The left flank of a simulator cart's body, 100 a year, must follow a given styled surface that bulges to about 295 mm from the cart's middle low down and draws in to about 200 mm near the top. With y rearward and z up from the floor, it meets the front panel at y −100 and the deck and flat rear cover 180 mm from the middle, the rear face being at y 325, and it ends 28 mm over the floor; a castor swings in the lower rear corner behind y 208 and below z 104, a computer inside draws its air at z 150 to 280, and a hand should find a hold around y 190, z 650. It is bonded to ribs inside, gets kicks of 100 N and is wiped with disinfectant.

A double-curved panel about 800 mm tall, at 100 a year, points to forming from sheet: one tool, no injection mould. ABS forms well and takes the paint that has to face the disinfectant. I plan a 4 mm wall and leave stiffness to the ribs.

The shell wraps round onto the rear face, and that return could lock it on the tool. Where the body is wide, the return leans forward a little, so the part comes off sideways. The edges beside the deck and the rear cover are trimmed 0.6 mm short of the 180 mm line, which leaves a gap for paint and fitting.

The handhold is a shallow recess with its floor 190 mm from the middle. Its walls slope at 45 degrees and its edges are rounded, so the sheet can flow in and let go again.

For air I drill 170 holes of 6 mm, in 11 rows from z 156 to 276: 170 x 28.3 mm² = 48 cm², with no opening wide enough for a finger. The rear corner is cut away to z 104 for the castor, with a 14 mm radius inside the cut.

The model, in CadQuery:

```python
"""Left shell."""

import math
import cadquery as cq

SKIRT, TOP, REAR, WALL = 28, 830, 325, 4
SEAM = 0.6
SEAM_Y = -100
SEAM_X = 180
BODY_ROWS = [  # the inside of the shells: z, front y, crease x and y, ridge x and y, valley x and y, belly x, rear corner x
    (-60, -304, 133, -298, 223, -269, 237, -124, 294, 257),
    (60, -310, 131, -303, 223, -267, 237, -124, 295, 257),
    (190, -320, 129, -312, 223, -257, 236, -121, 296, 257),
    (320, -328, 127, -319, 223, -242, 233, -114, 295, 253),
    (430, -331, 126, -322, 223, -216, 230, -99, 288, 237),
    (519, -326, 126, -317, 222, -186, 227, -75, 270, 216),
    (579, -316, 127, -306, 221, -157, 224, -50, 234, 198),
    (624, -303, 128, -292, 221, -121, 219, -20, 206, 191),
    (668, -287, 130, -274, 221, -78, 213, 20, 202, 190),
    (709, -262, 135, -246, 219, -12, 209, 75, 200, 190),
    (742, -224, 145, -204, 214, 61, 206, 130, 198, 190),
    (766, -164, 160, -131, 208, 128, 202, 178, 196, 190),
    (789, -74, 178, -30, 203, 178, 199, 212, 195, 190),
    (808, 35, 189, 78, 199, 211, 197, 234, 194, 190),
    (822, 135, 190, 165, 195, 230, 194, 246, 192, 189),
    (826, 195, 171, 208, 181, 238, 181, 252, 180, 177),
]
GRIP_CORNERS, GRIP_R, GRIP_FLOOR, GRIP_SLOPE, GRIP_BLEND = [(256, 694), (146, 668), (118, 606), (244, 630)], 12, 190, 45, 6  # recess in each side: y, z
VENT_D, VENT_PITCH, VENT_COUNT, VENT_START = 6, (16, 12), (16, 11), (-50, 156)
ARCH_Y, ARCH_Z, ARCH_R = 208, 104, 14  # the rear corners are open round the braked castors


def zone(x0, x1, y0, y1, z0, z1):
    return cq.Workplane(origin=(x0, y0, z0)).box(x1 - x0, y1 - y0, z1 - z0, centered=False)


def guide(row):
    """The control points of one level of the body, all the way round from the middle of the rear."""
    z, front, cx, cy, rx, ry, vx, vy, belly, rear = row
    back = REAR - WALL - 13 * (z == TOP - WALL)
    draft, flat = 0.09 * max(rear - 190, 0), min(rear - 41, SEAM_X - 8)  # the side shell's rear face leans forward
    nose, crease, ridge, valley, corner = (cq.Vector(x, y, z) for x, y in ((cx / 2, front), (cx, cy), (rx, ry), (vx, vy), (rear, back - 1.5 * draft)))
    side = [cq.Vector(x, vy + (back - vy) * f, z) for x, f in ((vx + (belly - vx) * 0.85, 0.22), (belly, 0.5), (rear + (belly - rear) * 0.8, 0.72))]
    half = [nose, crease + (nose - crease) * 0.28, crease, crease + (ridge - crease) * 0.16, ridge + (crease - ridge) * 0.3, ridge, ridge + (valley - ridge) * 0.35,
            valley, *side, corner + (side[2] - corner) * 0.5, corner, cq.Vector(rear - 21, back - draft, z), cq.Vector(flat, back, z), cq.Vector(flat / 2, back, z)]
    return [(0, back, z), *((-p.x, p.y, z) for p in half[::-1]), (0, front, z), *(p.toTuple() for p in half)]


def blend(points, t):
    """The point at t on the cubic B-spline of these control points."""
    i = min(max(int(t), 0), len(points) - 4)
    s = t - i
    weights = ((1 - s) ** 3, 3 * s**3 - 6 * s**2 + 4, -3 * s**3 + 3 * s**2 + 3 * s + 1, s**3)
    return tuple(sum(p[k] * w for p, w in zip(points[i:i + 4], weights)) / 6 for k in range(3))


def skin(depth=0.0):
    """The body as one solid, lofted through its levels, this far under its outer face."""
    rows = [[r[-1], *r, *r[:2]] for r in map(guide, BODY_ROWS)]
    first, last = ([tuple(2 * p - q for p, q in zip(u, v)) for u, v in zip(a, b)] for a, b in (rows[:2], rows[:-3:-1]))
    columns = list(zip(first, *rows, last))
    around, levels, step = 2 * (len(columns) - 3), 2 * (len(rows) - 1), 0.01
    sections = []
    for j in range(levels + 1):
        here, above = ([blend(c, j / 2 + d) for c in columns] for d in (0, step))
        points = []
        for t in (i / 2 for i in range(around)):
            p = cq.Vector(blend(here, t))
            normal = (cq.Vector(blend(here, t + step)) - cq.Vector(blend(here, t - step))).cross(cq.Vector(blend(above, t)) - p).normalized()
            q = p + normal * (WALL - depth)
            points.append(cq.Vector(q.x, q.y, TOP - depth if j else p.z) if j in (0, levels) else q)
        edge = cq.Edge.makeSpline(points, periodic=True, parameters=list(range(around + 1)))
        sections.append(cq.Wire.assembleEdges([edge]))
    return cq.Solid.makeLoft(sections)


SIDE_ZONE = (SEAM_X + SEAM, 400, SEAM_Y, 400, SKIRT, 900)


def grip_recess(depth=0.0):
    """The room of the recess in the right side, grown by depth."""
    height = 70
    floor = cq.Wire.makePolygon([cq.Vector(GRIP_FLOOR - depth, y, z) for y, z in GRIP_CORNERS], close=True)
    floor = floor.fillet2D(GRIP_R, floor.Vertices())
    if depth:
        floor = floor.offset2D(depth * math.tan(math.radians(45 - GRIP_SLOPE / 2)))[0]
    mouth = floor.offset2D(height * math.tan(math.radians(GRIP_SLOPE)))[0].translate(cq.Vector(height, 0, 0))
    room = cq.Workplane(obj=cq.Solid.makeLoft([floor, mouth], True))
    return room.faces("<X").edges().fillet(GRIP_BLEND + depth)


def vent_holes():
    """Rows of holes, less three at each upper corner."""
    columns, rows = VENT_COUNT
    return [(VENT_START[0] + i * VENT_PITCH[0], VENT_START[1] + j * VENT_PITCH[1]) for j in range(rows) for i in range(columns) if min(i, columns - 1 - i) + rows - 1 - j > 1]


def side_form(region, depth):
    """The body's right side within region, with its recess, this far under the face."""
    side = region.intersect(cq.Workplane(obj=skin(depth))).cut(grip_recess(depth))
    rim = next(wire for face in side.faces().vals() for wire in face.innerWires())
    return side.newObject(rim.Edges()).fillet(GRIP_BLEND + WALL - depth)


def make_right_shell():
    x0, x1, y0, y1, z0, z1 = SIDE_ZONE
    outer = side_form(zone(*SIDE_ZONE), 0)
    inner = side_form(zone(x0 - 5, x1, y0 - 5, y1, z0 - 5, z1), WALL)
    vents = cq.Workplane("YZ", origin=(310, 0, 0)).pushPoints(vent_holes()).circle(VENT_D / 2).extrude(-60)
    arch = zone(0, x1, ARCH_Y, y1, 0, ARCH_Z).edges("|X and <Y and >Z").fillet(ARCH_R)
    return outer.cut(inner).cut(vents).cut(arch)


piece = make_right_shell()

result = piece.mirror("YZ")
```
